This part carries the battery above a multicopter's hub. When the aircraft is packed, it rests on this part.

Requirements:
- Four M2.5 tapped standoffs at (±23, ±22) mm from the centre, y along the battery
- Battery 130 × 45 × 30 mm, 0.5 kg, standing on its 30 mm side
- One 25 mm strap round the battery's middle
- Nothing may press into the soft pack
- A hard landing reaches 17.5 g, so the pack presses down with 86 N
- Outdoor use, low mass
- Yearly need: 3,000

The packed aircraft rests on the face that carries the battery, so the four screws are countersunk. They stand beside the pack: their heads begin 20.2 mm from the middle, and the pack ends at 15 mm. In 2 mm carbon/epoxy sheet, a 5.6 mm countersink at 90° over a 2.7 mm hole is 1.45 mm deep, which leaves a short straight hole below it.

The tray is 147 × 64 mm and reaches past the 130 mm pack, but does not support all of it: the last 10 mm at each end lie over the end windows, where only a tongue at the middle reaches 2 mm under the pack. Two strap slots lie along its sides, 26 mm long. Their waists leave 32 mm between them, so the strap rises close beside the 30 mm pack.

Four cross slots and two end windows are also routed. The cross slots at y = ±29 mm leave 30 mm of width. Beyond them, the pack presses with 86 × 36 / 130 = 24 N at about 18 mm. That gives 24 × 18 / 20 mm³ = 22 MPa, which the sheet carries easily. Outline, slots and holes are cut from one side, and so are the countersinks.

Cut carbon is sharp, and the edges of the cross slots and end windows lie under the soft pack, which a hard landing presses onto them; the strap bends round the edges of its own slots. So these edges are broken by 0.5 mm on the pack's side, and those of the strap slots on the underside too. That leaves 31 mm of flat face between the waists of the strap slots, still wider than the pack, and 1.5 mm of each tongue flat under it. A 90° cutter breaks the edges on the pack's side in the same set-up as the countersinks; for those on the underside the tray is turned over.

CAD program (CadQuery, mm):

```python
"""Battery tray."""

import math

import cadquery as cq

PLATE = 2  # thickness of the sheet
CLEAR_D = 2.7
COUNTERSINK_D = 5.6
CORNER_R = 1.8  # routed corners
EDGE_BREAK = 0.5  # where the pack or its strap touches a cut edge
DECK_X, DECK_Y = 23, 22  # screws into the standoffs
TRAY_OUTLINE = [(27, 0), (27, 10), (32, 15), (32, 34), (29, 37), (29, 53), (32, 56), (32, 67), (25.5, 73.5), (12, 73.5), (8, 69.5), (0, 69.5)]
TRAY_WINDOW = [(0, 55), (16, 55), (18, 59), (18, 65.5), (9, 65.5), (6.5, 63), (0, 63)]
TRAY_HOLE_Y, TRAY_HOLE_D = 66.2, 2
TRAY_SLOT_Y, TRAY_SLOT = (45, 29), (34, 6, 4)
STRAP_SLOT_X, STRAP_SLOT = 18, (26, 6, 4)  # for a 25 mm battery strap


def about_y(half):
    return [(x, y) for x, y in half if x] + [(-x, y) for x, y in reversed(half) if x]


def about_x(half):
    return [(x, y) for x, y in half if y] + [(x, -y) for x, y in reversed(half) if y]


def about_both(quarter):
    return about_x(about_y(quarter))


def routed(points):
    """A polygon with routed corners."""
    return cq.Workplane("XY").polyline(points).close().extrude(PLATE).edges("|Z").fillet(CORNER_R)


def dog_bone(length, ends, waist):
    """A strap slot along x with round, wider ends."""
    neck = (length - ends) / 2 - math.sqrt(ends**2 - waist**2) / 2
    return (
        cq.Workplane("XY")
        .moveTo(-neck, -waist / 2)
        .lineTo(neck, -waist / 2)
        .threePointArc((length / 2, 0), (neck, waist / 2))
        .lineTo(-neck, waist / 2)
        .threePointArc((-length / 2, 0), (-neck, -waist / 2))
        .close()
        .extrude(PLATE)
        .edges("|Z")
        .fillet(CORNER_R)
    )


end_window = routed(about_y(TRAY_WINDOW))
cross_slot = dog_bone(*TRAY_SLOT)
strap_slot = dog_bone(*STRAP_SLOT).rotate((0, 0, 0), (0, 0, 1), 90)

tray = routed(about_both(TRAY_OUTLINE))
tray = tray.cut(end_window).cut(end_window.rotate((0, 0, 0), (0, 0, 1), 180))
for side in (1, -1):
    for y in TRAY_SLOT_Y:
        tray = tray.cut(cross_slot.translate((0, side * y, 0)))
    tray = tray.cut(strap_slot.translate((side * STRAP_SLOT_X, 0, 0)))

# Cut carbon is sharp: slots and windows are broken on the pack's side, and the strap slots on the underside too
windows = tray.faces(">Z").val().innerWires()
strap_slots = [w for w in tray.faces("<Z").val().innerWires() if abs(w.BoundingBox().center.y) < 1]
tray = tray.newObject([e for w in windows + strap_slots for e in w.Edges()]).chamfer(EDGE_BREAK)

tray = (
    tray.faces(">Z")
    .workplane(origin=(0, 0, PLATE))
    .pushPoints([(0, TRAY_HOLE_Y), (0, -TRAY_HOLE_Y)])
    .hole(TRAY_HOLE_D)
)
# The screws lie flush, so that the packed aircraft rests flat on this face, which also carries the battery
tray = (
    tray.faces(">Z")
    .workplane(origin=(0, 0, PLATE))
    .rarray(2 * DECK_X, 2 * DECK_Y, 2, 2)
    .cskHole(CLEAR_D, COUNTERSINK_D, 90)
)

result = tray
```
